This body makes two wires (0.5 to 2.5 mm²) pluggable on a relay. With the socket's floor as z 0 and the midpoint between the poles as datum, the socket is 10.8 × 12.7 mm, from y −5.8 to 6.9, with a notch 6 mm wide in its lower wall up to z 1.6. Pins of 1 mm stand 5 mm high at x ±2.54, y 3.75. Each pole holds a bronze contact, 4.5 mm over its barbs, with a clamping tongue at z 12.4 to 12.9; a steel cage 3.8 × 4 mm, which slides between z 6.8 and 18.1; and an M2.5 screw with a 3.8 mm head seated at z 19.9, turned by a 0.6 × 3.5 mm blade. Wires come from below. The plug must hold by itself yet pull out by hand. Quantity: 100,000 a year.

Snap features and thin walls decide for PA6 V0, injection moulded. At 5.08 mm between poles, 4.3 mm cells leave walls of about 0.8 mm between them and 0.6 mm outside.

The cells open to the rear, so contacts and cages go in from there; the contacts' barbs grip the sides, and the cages can't turn. Over the first 8 mm the cells are 0.7 mm deeper, which makes room for the pins.

Each screw head rests on a 1.6 mm floor, which takes the push of the blade. Two nibs narrow its 4 mm well to 3.6 mm: the head snaps past them and stays, and the blade still fits. The wire entries are 2.7 × 3 mm, with funnels.

The detent is a tongue 5 mm wide, 1.1 mm thick and 7.5 mm long, freed by a 1 mm slit. Its 0.5 mm bead drops into the socket's notch, and a sloped back lets it out when pulled.

CAD program (CadQuery, mm):

```python
"""Plug body."""

import cadquery as cq

WALL, DRAFT, PLAY = 1.2, 0.5, 0.1
SIDES = (1, -1)
EDGE_R = 0.5
POLE_PITCH = 5.08
PLUG_L = 22.5
PLUG_W = 10.6  # at the rear, drafted to two pitches at the face
COLLAR_Y, COLLAR_L, BODY_Y, BODY_L = (-5.7, 6.8), 9, (-4.9, 5.8), 21
GRIP_Y, LABEL_Y, LABEL_L, CHIN_Y, CHIN_L = (-4.1, 6.5), 2.4, 22.1, (-4.2, -2.9), 16.1
MOUTH_D = 4
M25 = 2.5
SCREW_L = 7
SCREW_HEAD_H = 1.7
THROAT_D, NIB_W = 3.6, 1  # the throat passes a 0.6 x 3.5 blade
CAGE = (3.8, 4)
CELL_W, CELL_Y, CELL_L, FORK_ROOM = 4.3, (-2.3, 4.1), 18.3, (0.7, 8)
CONTACT_T = 0.5
CONTACT_Z = 12.9
WIRE_ENTRY, FUNNEL = (2.7, 3), 0.3
LATCH_W, LATCH_T, LATCH_L, LATCH_GAP, BEAD, BEAD_Z = 5, 1.1, 7.5, 1, 0.5, 1.1
SEAT_Z = CONTACT_Z + SCREW_L
THROAT_Z = (SEAT_Z + SCREW_HEAD_H + PLUG_L) / 2
POLES = [(-side * POLE_PITCH / 2, 0) for side in SIDES]  # plus, minus
PLUG_PROFILE = [(COLLAR_Y[0], 0), (COLLAR_Y[1], 0), (COLLAR_Y[1], COLLAR_L), (BODY_Y[1], COLLAR_L), (BODY_Y[1], BODY_L),
                (GRIP_Y[1], BODY_L), (GRIP_Y[1], LABEL_L), (LABEL_Y, LABEL_L), (LABEL_Y, PLUG_L), (GRIP_Y[0], PLUG_L), (GRIP_Y[0], BODY_L),
                (CHIN_Y[1], BODY_L), (CHIN_Y[0], CHIN_L), (BODY_Y[0], CHIN_L), (BODY_Y[0], COLLAR_L), (COLLAR_Y[0], COLLAR_L)]


def plug_room():
    """The two cells of the plug and the slit that frees its latch, open to the rear."""
    inner, outer = LATCH_W / 2, LATCH_W / 2 + LATCH_GAP
    room = (
        cq.Workplane("XY", origin=(0, COLLAR_Y[0], 0))
        .polyline([(-outer, -LATCH_GAP), (-inner, -LATCH_GAP), (-inner, LATCH_T), (inner, LATCH_T),
                   (inner, -LATCH_GAP), (outer, -LATCH_GAP), (outer, LATCH_T + LATCH_GAP), (-outer, LATCH_T + LATCH_GAP)])
        .close()
        .extrude(LATCH_L, taper=DRAFT)
    )
    for top, length in ((CELL_Y[1], CELL_L), (CELL_Y[1] + FORK_ROOM[0], FORK_ROOM[1])):
        cells = (
            cq.Workplane("XY")
            .pushPoints([(x, (CELL_Y[0] + top) / 2) for x, _ in POLES])
            .rect(CELL_W, top - CELL_Y[0])
            .extrude(length, taper=DRAFT)
        )
        room = room.union(cells)
    return room


plug = (
    cq.Workplane("YZ", origin=(-PLUG_W, 0, 0))
    .polyline(PLUG_PROFILE)
    .close()
    .extrude(2 * PLUG_W)
    .edges(cq.selectors.NearestToPointSelector((0, COLLAR_Y[1], COLLAR_L)))
    .fillet(EDGE_R)
)
envelope = (
    cq.Workplane("XY", origin=(0, sum(COLLAR_Y) / 2, 0))
    .rect(PLUG_W, COLLAR_Y[1] - COLLAR_Y[0])
    .extrude(PLUG_L + WALL, taper=DRAFT)
)
plug = plug.intersect(envelope).cut(plug_room())

# the latch's bead snaps into the socket's notch
bead = (
    cq.Workplane("YZ", origin=(0, COLLAR_Y[0], 0))
    .polyline([(0, 0), (PLAY, 0), (PLAY, BEAD_Z + BEAD + PLAY), (-BEAD, BEAD_Z), (-BEAD, BEAD_Z - 2 * PLAY)])
    .close()
    .extrude(LATCH_W / 2, both=True)
)
plug = plug.union(bead)

# the head's seat takes the screwdriver's push
plug = (
    plug.copyWorkplane(cq.Workplane("XY", origin=(0, 0, PLUG_L)))
    .pushPoints(POLES)
    .cboreHole(M25 + 2 * PLAY, MOUTH_D, PLUG_L - SEAT_Z)
)

for x, _ in POLES:
    for side in SIDES:  # the head snaps in between two nibs
        nib = (
            cq.Workplane("YZ", origin=(x, 0, 0))
            .polyline([(side * MOUTH_D / 2, SEAT_Z + SCREW_HEAD_H), (side * (MOUTH_D / 2 + PLAY), THROAT_Z),
                       (side * MOUTH_D / 2, PLUG_L), (side * THROAT_D / 2, THROAT_Z)])
            .close()
            .extrude(NIB_W / 2, both=True)
        )
        plug = plug.union(nib)

for x, _ in POLES:  # funnels for the wires, from below
    funnel = (
        cq.Workplane("XZ", origin=(x, -CAGE[1] / 2, CONTACT_Z - CONTACT_T - WIRE_ENTRY[1] / 2))
        .rect(*WIRE_ENTRY)
        .workplane(offset=-CAGE[1] / 2 - BODY_Y[0])
        .rect(*[size + 2 * FUNNEL for size in WIRE_ENTRY])
        .loft()
    )
    plug = plug.cut(funnel)

result = plug
```
